This is the top half of a small folding quadcopter's body, and the piece that carries its four arms. Datum: centre line, z up from the ground, nose toward -y.

- Arms: on the diagonals, hinged 23 out at z 10.5, each on a 3.2 × 8.5 bush with a 1.7 × 14 thread-forming screw. Closed, an arm's hollow back (radius 35.2, centred 22.8 inboard of the hinge and 29.9 above it) stops here, with up to 0.73 N·m. Sprung plungers push each arm outward with 10 to 18 N.
- Lower shell: seam at z 7.5, octagon 49.2 across its sides and 52.2 across its diagonal faces; 1.7 × 6 screws from below at (±6.8, -16.6) and (±5, 21.1), heads at z 2.7.
- Circuit board: 34 wide, top at z 13.85, screws at (±13.5, 0), lamps at (±8.5, 13.5).
- Frame: under the circuit board from z 8.9 to 13.05, guides the plungers, its four ends 17.1 out; the board's 1.7 × 6 screws pass up through it, heads at z 12.1.
- Video board: upright in the circuit board's front edge, 18.8 wide, y -12.9 to -12.1, top at z 17.8.
- Button: skirt 13.8 across, 4 mm stem, skirt foot at z 31, 0.9 travel, then 30 N. A soft tip on the stem, 5.6 across with its top at z 23.75, keeps it in.
- Camera: 8 mm square head and 8.7 mm lens surround, axis on the seam.

Yearly need: 100,000.

The plungers push outward all the time, so I keep each hinge's fork whole in this shell instead of splitting it at the seam. The fork's gap is 8.6 mm at the axis. The screw draws both cheeks onto the bush and threads 3.8 mm into the far one, which ties the walls into a ring. A chamfered mouth leads the bush in.

It is moulded in ABS with 1.1 mm walls, parted at the seam; four slides form the stepped screw holes.

The roof over each fork ends in a lip at z 16.4, the closed stop. It has a lever of only 6.2 mm, so 0.73 N·m means about 117 N on the lip; that has to be tested.

A cone rises from the deck at z 19.7 and carries the button. Its crater is 14.6 mm across with a floor at z 30.1, which takes the thumb's 30 N, and a bore below guides the stem. Posts from the roof take the screws, and ribs under the four roofs back the board.

The part in build123d (millimetres):

```python
"""Upper shell."""

from functools import cache
from math import cos, hypot, radians, sin, sqrt, tan
from build123d import *

WALL, RIB, DRAFT, LEAD_IN = 1.1, 0.95, 1.0, 0.3
HINGE_R, HINGE_Z, FOLD = 23, 10.5, 97
ARMS = {"front left": (225, -1, 15), "front right": (315, 1, 12), "rear right": (45, -1, -5), "rear left": (135, 1, 0)}
HEADINGS = [heading for heading, _, _ in ARMS.values()]
BALL_X = 32.5
SPINE_Z = 19
SPINE_R = 35.5
STOP_STEP = 0.3
LOBE_R = 5.8
CHANNEL = 3.2
PLAY = 0.1
SEAM_Z = 7.5
LEDGE_Z = 16
DECK_Z = 19.7
SIDE_X = 24.6
CORNER_R = 26.1
PLAN_R = 5
DECK, ROOF_W, ROOF_R, DECK_DRAFT = 17.6, 6.2, 3, 8  # the raised deck and the four roofs over the hinges
PANEL_Y = 21.5
PANEL_R = 50
CONE_TOP, CONE_R, CONE_WAIST, CONE_FOOT, CRATER_R = 33.5, 8.2, (10.1, 24.5), 15.5, 7.3
SKIRT_Z = 31
BUTTON_FREE = 0.3
BUTTON_STOP = 0.9
STEM_D = 4
TIP_L = 8
CRATER_Z = SKIRT_Z - BUTTON_STOP
LENS_D = 8.7
RING_D = 10.8
RING_Y = 24.2
SLOT_W, CHEEK_R, CHEEK_HEAD, CHEEK_THREAD = 4.33, 20, 6.1, 8.3  # the hinge's fork: half gap, inner end, outer faces
PILOT_D = 1.3
CLEAR_D = 1.9
HEAD_BORE = 3.8
POST_D = 3.6
SCREW_L = 6
SPOT_FACE = 0.2
FORK_CHAMFER = 0.5
HEAD_SEAT = SPOT_FACE - CHEEK_HEAD
BODY_SCREWS = [(-6.8, -16.6), (6.8, -16.6), (-5, 21.1), (5, 21.1)]
BODY_SCREW_Z, POST_FOOT = 2.7, 3.8
FRAME_Z = HINGE_Z + CHANNEL / 2
SWEEP_R = LOBE_R + 0.2
FRAME_END = HINGE_R - SWEEP_R + PLAY
BOARD_Z, BOARD_T = FRAME_Z + RIB, 0.8
BOARD_TOP = BOARD_Z + BOARD_T
PROP_RIB = (FRAME_END - 1, FRAME_END + 0.1, -1.8, 1.8)  # a rib under each roof backs the board and the frame's end against the plunger's side load
BOARD_SCREWS = [(-13.5, 0), (13.5, 0)]
LAMPS, LAMP_HOLE = [(8.5, 13.5), (-8.5, 13.5)], 1.8  # the status lights, each under a hole in the deck behind the cone
SWITCH_H = 1.4
STEM_H = 0.5
TIP_Z = BOARD_TOP + SWITCH_H + STEM_H
GUIDE_Z = TIP_Z + TIP_L + BUTTON_FREE
CAMERA = 8
CAMERA_T = 3
CAMERA_Y = -18.2
BARREL_D = 6


def both_sides(half):
    """A closed outline from its half at +x, whose ends lie on the y axis."""
    return [*half[1:-1], *[(-x, y) for x, y in half[-2:0:-1]]]


def rectangle(x0, x1, y0, y1):
    return [(x0, y0), (x1, y0), (x1, y1), (x0, y1)]


def turned(point, angle):
    a = radians(angle)
    return point[0] * cos(a) - point[1] * sin(a), point[0] * sin(a) + point[1] * cos(a)


def outline(points, inset=0, radius=0):
    with BuildSketch() as sketch:
        with BuildLine():
            Polyline(*points, close=True)
        make_face()
        if inset:
            offset(amount=-inset, kind=Kind.INTERSECTION)
        if radius:
            fillet(sketch.vertices(), radius)
    return sketch.sketch


def prism(shape, z0, z1, draft=DRAFT):
    """A sketch or a list of corners at z0, drawn up or down to z1 and narrowing on the way."""
    face = (outline(shape) if isinstance(shape, list) else shape).face()
    way = (0, 0, abs(z1 - z0))
    solid = Solid.extrude_taper(face, way, draft) if draft else Solid.extrude(face, way)
    return (solid if solid.center().Z * (z1 - z0) > 0 else solid.mirror(Plane.XY)).translate((0, 0, z0))


def peg(at, d, z0, z1, draft=DRAFT):
    """A round boss or core pin, d across at z0 and narrowing toward z1."""
    plane = Plane((*at, z0), z_dir=(0, 0, z1 - z0))
    return Solid.make_cone(d / 2, d / 2 - abs(z1 - z0) * tan(radians(draft)), abs(z1 - z0), plane) if draft else Solid.make_cylinder(d / 2, abs(z1 - z0), plane)


def rod(x, z, d, y0, y1):
    return Solid.make_cylinder(d / 2, y1 - y0, Plane((x, y0, z), z_dir=(0, 1, 0)))


def across(points, y0, y1):
    """A side view (x, z) drawn straight from y0 to y1."""
    return Solid.extrude(Face(Wire.make_polygon([(x, y0, z) for x, z in points])), (0, y1 - y0, 0))


def left_and_right(*shapes):
    return [*shapes, *[shape.mirror(Plane.YZ) for shape in shapes]]


def at_corners(*shapes):
    return [shape.rotate(Axis.Z, heading) for heading in HEADINGS for shape in shapes]


def hull_plan(inset=0):
    side = CORNER_R * sqrt(2) - SIDE_X
    return outline(both_sides([(0, -SIDE_X), (side, -SIDE_X), (SIDE_X, -side), (SIDE_X, side), (side, SIDE_X), (0, SIDE_X)]), inset, PLAN_R - inset)


def panel_hollow(inset, z):
    """The camera panel is dished between the two front hinges, with draft from the seam to z."""
    return peg((0, -PANEL_Y - PANEL_R), 2 * (PANEL_R + inset), SEAM_Z, z, -1.5)


def deck_plan(inset=0):
    arm = [(DECK * sqrt(2) - ROOF_W, -ROOF_W), (30, -ROOF_W), (30, ROOF_W), (DECK * sqrt(2) - ROOF_W, ROOF_W)]
    return outline([turned(point, heading) for heading in sorted(HEADINGS) for point in arm], inset)


@cache
def upper_form(inset=0):
    """The upper shell's skin; with an inset, the room inside it."""
    foot = SEAM_Z
    with BuildPart() as low:
        add(prism(hull_plan(inset), foot, LEDGE_Z - inset, 1.5))
        if not inset:
            chamfer(low.faces().sort_by(Axis.Z)[-1].edges(), 0.4)
            add(peg((0, -PANEL_Y - PANEL_R), 2 * PANEL_R, LEDGE_Z - 0.6, DECK_Z, -45), mode=Mode.SUBTRACT)
        add(panel_hollow(inset, DECK_Z), mode=Mode.SUBTRACT)
    with BuildPart() as deck:
        add(prism(deck_plan(inset), LEDGE_Z - 2 * inset - 0.5, DECK_Z - inset, DECK_DRAFT))
        add(prism(hull_plan(inset), foot, DECK_Z, 1.5), mode=Mode.INTERSECT)
        ends = [e for e in deck.faces().sort_by(Axis.Z)[-1].edges() if e.length > 5 and hypot(e.center().X, e.center().Y) > CORNER_R - inset - 1]
        fillet(ends, ROOF_R - inset)
    with BuildPart() as form:
        add([low.part, deck.part])
        with BuildSketch(Plane.XZ):
            waist = (CONE_WAIST[0] - inset, CONE_WAIST[1] - inset * 0.3)
            with BuildLine():
                flank = Line((CONE_R - inset * 0.9, CONE_TOP), waist)
                flare = TangentArc(waist, (CONE_FOOT - inset * 0.3, DECK_Z - inset), tangent=flank % 1)
                Polyline(flare @ 1, (0, DECK_Z - inset), (0, CONE_TOP), flank @ 0)
            make_face()
        revolve(axis=Axis.Z)
    return form.part


def lens_ring(z0, z1):
    return rod(0, SEAM_Z, RING_D, -RING_Y, -PANEL_Y + WALL) & across(rectangle(-9, 9, z0, z1), -30, 0)


def lens_seat(way):
    """The half in one shell (way 1 above the seam, -1 below): the bore for the lens surround, slots for its ears, the hole for the
    camera's barrel and the pocket for its head, with their lead-ins. The lower pocket is open toward the video board."""
    ear, half = CAMERA_Y - RIB, CAMERA / 2 + PLAY + 0.04
    head = rectangle(-half, half, CAMERA_Y - 0.04, CAMERA_Y + CAMERA_T + (PLAY if way > 0 else 2))
    ears = rectangle(-5.9, 5.9, ear - 1.1, ear)
    return [rod(0, SEAM_Z, LENS_D + PLAY, -30, ear), prism(ears, SEAM_Z, SEAM_Z + way * 2.1, 0), rod(0, SEAM_Z, BARREL_D + 2 * PLAY, ear - 1, CAMERA_Y + 0.05),
            prism(head, SEAM_Z, SEAM_Z + way * (CAMERA / 2 + PLAY), 0.5),
            *[prism(outline(mouth, -0.22), SEAM_Z, SEAM_Z + way * 0.5, 30) for mouth in (head, ears)]]


def crater():
    """The button's seat, and the bore that guides its stem."""
    return [peg((0, 0), 2 * CRATER_R, CONE_TOP + 0.1, CRATER_Z, 0.5), peg((0, 0), STEM_D + 2 * PLAY, CRATER_Z, GUIDE_Z, 0.5),
            peg((0, 0), STEM_D + 2 * (PLAY + LEAD_IN), CRATER_Z, CRATER_Z - 0.5, 45)]


def hinge_slot(top):
    """The fork's gap; its chamfered mouth leads the bush in."""
    half = [(CHEEK_R - 1, SLOT_W), (CORNER_R - FORK_CHAMFER, SLOT_W), (CORNER_R + 2, SLOT_W + FORK_CHAMFER + 2)]
    return prism([*[(x, -y) for x, y in half], *half[::-1]], SEAM_Z, top, 0.5)


def hinge_bore():
    """For a hinge screw: head room, a clearance hole through one cheek, and the pilot hole in the other, out through the wall."""
    with BuildPart() as bore:
        add([rod(HINGE_R, HINGE_Z, HEAD_BORE - 0.2, -18, HEAD_SEAT), rod(HINGE_R, HINGE_Z, CLEAR_D, HEAD_SEAT, SLOT_W - 1),
             rod(HINGE_R, HINGE_Z, PILOT_D, 0, 15)])
    return bore.part


def lip_height():
    """The roof's lip is the closed stop: its outer edge meets the back of the strut."""
    x, z = turned((BALL_X, SPINE_Z), FOLD)
    lip = CORNER_R - 9 * tan(radians(1.5)) - HINGE_R
    return HINGE_Z + z - sqrt((SPINE_R - STOP_STEP) ** 2 - (lip - x) ** 2) + 0.02


@cache
def make_upper_shell():
    with BuildPart() as room:
        add(upper_form(WALL))
        boss = prism(rectangle(HINGE_R - POST_D / 2 - 0.1, CORNER_R + 1, 0, CHEEK_THREAD), DECK_Z, SEAM_Z, 0.5)
        cheeks = prism(rectangle(CHEEK_R, CORNER_R + 1, -CHEEK_HEAD, CHEEK_HEAD), DECK_Z, SEAM_Z, 0.5) + boss - hinge_slot(DECK_Z)
        add(at_corners(cheeks), mode=Mode.SUBTRACT)
        add(prism(rectangle(-7, 7, -SIDE_X, CAMERA_Y + 0.05), LEDGE_Z, SEAM_Z, 0.5)
            - prism(rectangle(-5.9, 5.9, CAMERA_Y - RIB - 1.1, CAMERA_Y - RIB), SEAM_Z, LEDGE_Z, 0.5), mode=Mode.SUBTRACT)
        half, back = CAMERA / 2 + PLAY - 0.04, CAMERA_Y + CAMERA_T
        holder = [(half, CAMERA_Y - 0.3), (half + 1.2, CAMERA_Y - 0.3), (half + 1.2, back + 1.15), (half - 1.1, back + 1.15), (half - 1.1, back), (half, back)]
        add(left_and_right(prism(holder, DECK_Z, SEAM_Z, 0.5)), mode=Mode.SUBTRACT)
        add([prism(rectangle(x - 0.55, x + 0.55, y + 1, SIDE_X), LEDGE_Z, SEAM_Z, 0.5) for x, y in BODY_SCREWS[2:]], mode=Mode.SUBTRACT)
        add(at_corners(prism(rectangle(*PROP_RIB), DECK_Z, BOARD_TOP, 0.5)), mode=Mode.SUBTRACT)
        add([peg((0, 0), 4 * CRATER_R, CONE_TOP, CRATER_Z - WALL, 0), peg((0, 0), STEM_D + 2 * (PLAY + WALL), CRATER_Z, GUIDE_Z, 0.5)], mode=Mode.SUBTRACT)
        add([peg(at, POST_D, DECK_Z + 1, BOARD_TOP, 0.5) for at in BOARD_SCREWS], mode=Mode.SUBTRACT)
    with BuildPart() as shell:
        add([upper_form(), lens_ring(SEAM_Z, DECK_Z)])
        add(room.part, mode=Mode.SUBTRACT)
        under_skin = upper_form(WALL / 2) + prism(hull_plan(WALL), SEAM_Z, 0)
        add([peg(at, POST_D + 0.1, DECK_Z, POST_FOOT, 0.5) & under_skin for at in BODY_SCREWS])
        add([peg(at, PILOT_D + 0.04, POST_FOOT, BODY_SCREW_Z + SCREW_L + 0.8, 0.5) for at in BODY_SCREWS], mode=Mode.SUBTRACT)
        add([peg(at, PILOT_D + 0.04, BOARD_TOP, FRAME_Z + SCREW_L + 0.6, 0.5) for at in BOARD_SCREWS], mode=Mode.SUBTRACT)
        add([*at_corners(hinge_slot(lip_height()), hinge_bore()), *lens_seat(1), *crater()], mode=Mode.SUBTRACT)
        add([peg(at, LAMP_HOLE, DECK_Z - 2 * WALL, DECK_Z + 1) for at in LAMPS], mode=Mode.SUBTRACT)
    return shell.part


result = make_upper_shell()
```
